- Keeps a silicone cuff on the end of a plastic pipe inside a pool cleaner, and keeps the joint tight.
- Pipe: 29.0 mm outside, with a bead 29.6 mm across near its end. The bead goes in through the ring and comes to rest 1.5 mm beyond it.
- Cuff when free: bore 28.4 mm, wall 2.6 mm. It has a groove 33.6 mm across and 7 mm wide, between shoulders 35.6 mm across.
- Order: over the cuff first, by hand; then the pipe is pushed in. The owner repeats this with each new cuff.
- Surrounding tube: 49.7 mm bore, in which water must pass round the cuff.
- Pull along the pipe about 10 N, with six jolts a second.
- Always in chlorinated water.
- 20,000 a year.

The owner fits this ring by hand, so it can't be a metal clamp that needs a tool, and it must not rust. It is a plain PP hoop, injection moulded, 7 mm long to fill the groove.

The bore is 33.8 mm at its narrowest. The free cuff is 33.6 mm there, so the ring seats loosely once the soft shoulder has been squeezed through. The pipe then swells the cuff into it. Between pipe and ring remain (33.8 - 29.0)/2 = 2.4 mm for a wall of 2.6 mm. That 0.2 mm of squeeze is deliberately light: more would hold harder, but would also make the pipe harder to push in by hand. The pipe's bead is the tightest on the way in: it leaves (33.8 - 29.6)/2 = 2.1 mm, and so squeezes the wall by 0.5 mm until it is past the ring. From there it helps to hold the pipe against the pull.

The outside is 36.6 mm, which makes the hoop 1.4 mm thick and leaves about 6.5 mm all round for the water. Both mouths of the bore open out by 0.5 mm, so that no edge cuts the silicone.

The part in build123d (millimetres):

```python
"""Retaining ring."""

from build123d import *

GRIP_WALL = 2.6
RING_L = 7
RING_R = 18.3
SQUEEZE = 0.2  # the pipe swells the cuff into the ring, and squeezes its wall by so much
INNER_R = 14.5


def turned(corners, start=0):
    """The half section of a round piece, from (radius, height) corners; start is the height of its origin."""
    with BuildSketch(Plane.XZ) as section:
        with BuildLine():
            Polyline(*((r, z - start) for r, z in corners), close=True)
        make_face()
    return section.sketch.face()


bore = INNER_R + GRIP_WALL - SQUEEZE
with BuildPart() as ring:
    revolve(turned([(bore + 0.5, 0), (RING_R, 0), (RING_R - 0.1, RING_L), (bore + 0.5, RING_L), (bore, RING_L - 0.5), (bore + 0.08, 0.5)]))

result = ring.part
```
